This plate is the floor of a six-rotor drone's body and carries the battery tray, which pulls on it with 150 N at landing; 250 are needed a year. Measured from the body's centre, hinge blocks 38 mm wide stand on it every 60 degrees from 30, with landing legs screwed on from below at 90 and 270; each block has M3 threads at radii of 135, 155 and 175 mm, ±16 mm off the arm's line, and loads the plate with 340 N in its plane, and a folded arm's 39 mm round collar hangs past the edge, centred at radius 198 mm. Panels 1.5 mm thick close the sides between the blocks, centred 146.5 mm out, with 58 mm tabs, while M3 posts stand at (±73, ±40.5), tray hangers at (±81, ±50), and battery leads with an 18 mm plug rise beyond the tray's end at x = −100.

The plate takes loads in its plane from the arms and a pull across it from the tray. Phenolic laminate 3 mm thick is ample for the first: 340 N through a 41 mm lobe, less two 3.2 mm holes, is only 3.3 MPa. Its sag under the tray is to be tested. Everything is a through cut, so it is drilled and routed from sheet in one plane.

The outline is a hexagon 300 mm across flats, which leaves 2.6 mm outside the panel slots. A 41 mm lobe at each corner backs the hinge block. Its end is hollowed to 176.5 mm from the centre, so the folded collar passes with 2 mm to spare.

The panel slots are 1.8 mm wide, with 0.15 mm of play on each side of a tab, and have round ends that a cutter leaves anyway. A 20 mm hole at x = −115 passes the battery plug just clear of the tray, with four spare M3 holes around it. A 26 × 55 mm window lies at the other end.

The part in CadQuery (millimetres):

```python
"""Lower plate."""

import math
import cadquery as cq

M3_CLEAR = 3.2
ARM_ANGLES = [30 + 60 * i for i in range(6)]
FLAT_ANGLES = [60 * i for i in range(6)]
ACROSS_FLATS = 300
LOWER_T = 3
THIN_T = 1.5
LOBE_W, LOBE_TIP, LOBE_HOLLOW, LOBE_CORNER = 41, 182, 176.5, 3.5
SPARE_PITCH = 31
LEAD_HOLE_X, LEAD_HOLE_D = -115, 20
WINDOW_X, WINDOW_SIZE, WINDOW_CORNER = 127, (26, 55), 3
TAB_PLAY = 0.15  # on each side of a panel
PANEL_R = 146.5
FOOT_TAB_L = 58
POST_PITCH = (146, 81)
HANGER_PITCH = (162, 100)
PIVOT_R = 188
ROOT_FACE = -10
ROOT_W = 38
PILLAR = 6
ROOT_PITCH = 20
ROOT_BAYS = 2
ROOT_SCREWS = [(ROOT_FACE - PILLAR / 2 - i * ROOT_PITCH, side * (ROOT_W - PILLAR) / 2) for i in range(ROOT_BAYS + 1) for side in (1, -1)]


def turned(x, y, angle):
    a = math.radians(angle)
    return x * math.cos(a) - y * math.sin(a), x * math.sin(a) + y * math.cos(a)


def corners(length, width):
    return [(i * length / 2, j * width / 2) for i in (1, -1) for j in (1, -1)]


HINGE_HOLES = [turned(PIVOT_R + x, y, a) for a in ARM_ANGLES for x, y in ROOT_SCREWS]
POSTS, HANGERS = corners(*POST_PITCH), corners(*HANGER_PITCH)
SPARES = [(LEAD_HOLE_X + x, y) for x, y in corners(SPARE_PITCH, SPARE_PITCH)]


def body_outline():
    """A hexagon with a hollow-ended lobe for the hinge at each corner."""
    half = LOBE_W / 2
    foot = (ACROSS_FLATS / 2 - half * math.sin(math.radians(30))) / math.cos(math.radians(30))
    outline = cq.Workplane("XY").moveTo(*turned(foot, half, ARM_ANGLES[-1]))
    for a in ARM_ANGLES:
        outline = (
            outline.lineTo(*turned(foot, -half, a))
            .lineTo(*turned(LOBE_TIP, -half, a))
            .threePointArc(turned(LOBE_HOLLOW, 0, a), turned(LOBE_TIP, half, a))
            .lineTo(*turned(foot, half, a))
        )
    return outline.close()


def tab_slots(length):
    """Round-ended slots for the panels' tabs, along all six flats."""
    width = THIN_T + 2 * TAB_PLAY
    return (
        cq.Workplane("XY")
        .polarArray(PANEL_R, 0, 360, len(FLAT_ANGLES))
        .slot2D(length + TAB_PLAY + width, width, 90)
        .extrude(LOWER_T)
    )


window = (
    cq.Workplane("XY")
    .box(*WINDOW_SIZE, LOWER_T, centered=(True, True, False))
    .edges("|Z")
    .fillet(WINDOW_CORNER)
    .translate((WINDOW_X, 0, 0))
)
lead_hole = cq.Workplane("XY").moveTo(LEAD_HOLE_X, 0).circle(LEAD_HOLE_D / 2).extrude(LOWER_T)
screw_holes = (
    cq.Workplane("XY")
    .pushPoints(SPARES + HINGE_HOLES + POSTS + HANGERS)
    .circle(M3_CLEAR / 2)
    .extrude(LOWER_T)
)

plate = (
    body_outline()
    .extrude(LOWER_T)
    .edges("|Z")
    .fillet(LOBE_CORNER)
    .cut(tab_slots(FOOT_TAB_L))
    .cut(window)
    .cut(lead_hole)
    .cut(screw_holes)
)

result = plate
```
